- An adjustable stop in a folding machine: sheets run into a flat pocket and halt against it.
- Datum: the pocket's upper face, z = 0; the line where the sheet halts, x = 0; the pocket's middle, y = 0.
- Pocket: the sheet runs between z = -1 and -3; the lower skin ends at z = -4. Slots 21 mm wide go through both skins at y = -64.5, -21.5, 21.5 and 64.5.
- Below the part: a plastic strip 0.8 mm thick, 16 x 164 mm, centred at x = 14.5.
- Clamping: M4 thumb screws at x = 14.5, y = -64.5 and 64.5.
- Scales: 0.5 mm high, from y = 84.5 to 101.5 on both sides, to be read at this part's ends.
- Load: a 13 g sheet at 1.35 m/s, many thousand times a day.
- 3,200 a year.

Narrow sheets need the inner two slots to halt square and wide ones the outer two, so all four are used. Four fingers, 18 mm wide, leave 1.5 mm on each side. They reach to z = -9, 5 mm below the lower skin, so no sheet slips under.

Bar and fingers are one piece of 2.5 mm S235, laser-cut, the four fingers bent at one stroke. The outside of the bend has a radius of 5 mm. At the top of the paper's gap the face falls back by only 0.05 mm, so the sheet meets a practically flat stop. The bar's edge lies 5 mm behind the fingers' faces, where the bend ends, so no relief cuts are needed.

The bar is 200 mm long. Its ends taper to points over the scales, 0.3 mm clear of them. Two 4.5 mm holes take the thumb screws. Orange powder coat shows the operator what to move.

CAD program (FreeCAD, mm):

```python
"""Stop bar. The paper meets its four fingers at x = 0; they stand a whole bend ahead of the bar's edge."""

import math

import FreeCAD as App
import Part
from FreeCAD import Vector

SIDES = (-1, 1)  # either side of y = 0
CLEAR = {3: 3.4, 4: 4.5, 5: 5.5}  # clearance holes for M3, M4 and M5 screws
SLOT_PITCH = 43
STOP_T, STOP_W, STOP_Y, STOP_SCREW, FINGER_W = 2.5, 24, 100, (14.5, 1.5 * SLOT_PITCH), 18
SHOE_T = 0.8

top, root = SHOE_T + STOP_T, 2 * STOP_T


def point(x, z):
    return Vector(x, -FINGER_W / 2, z)


def bend(radius):
    """Quarter arc about (root, top - root), from the finger up to the bar."""
    d = radius * math.sqrt(0.5)
    return Part.Arc(
        point(root - radius, top - root),
        point(root - d, top - root + d),
        point(root, top - root + radius),
    ).toShape()


# Section of a finger; its bend has an inside radius of STOP_T
section = Part.Wire([
    Part.makeLine(point(0, -9), point(0, top - root)),
    bend(root),
    Part.makeLine(point(root, top), point(STOP_W, top)),
    Part.makeLine(point(STOP_W, top), point(STOP_W, SHOE_T)),
    Part.makeLine(point(STOP_W, SHOE_T), point(root, SHOE_T)),
    bend(root - STOP_T),
    Part.makeLine(point(STOP_T, top - root), point(STOP_T, -9)),
    Part.makeLine(point(STOP_T, -9), point(0, -9)),
])
finger = Part.Face(section).extrude(Vector(0, FINGER_W, 0))

outline = [(root, -STOP_Y), (root + 1, -STOP_Y), (STOP_W, 18 - STOP_Y), (STOP_W, STOP_Y - 18), (root + 1, STOP_Y), (root, STOP_Y)]
bar = Part.Face(Part.makePolygon([Vector(x, y, SHOE_T) for x, y in outline + outline[:1]])).extrude(Vector(0, 0, STOP_T))
bar = bar.multiFuse([finger.translated(Vector(0, (k - 1.5) * SLOT_PITCH, 0)) for k in range(4)])

for side in SIDES:
    bar = bar.cut(Part.makeCylinder(CLEAR[4] / 2, STOP_T + 2, Vector(STOP_SCREW[0], side * STOP_SCREW[1], SHOE_T - 1)))

result = bar.removeSplitter()
Part.show(result)
```
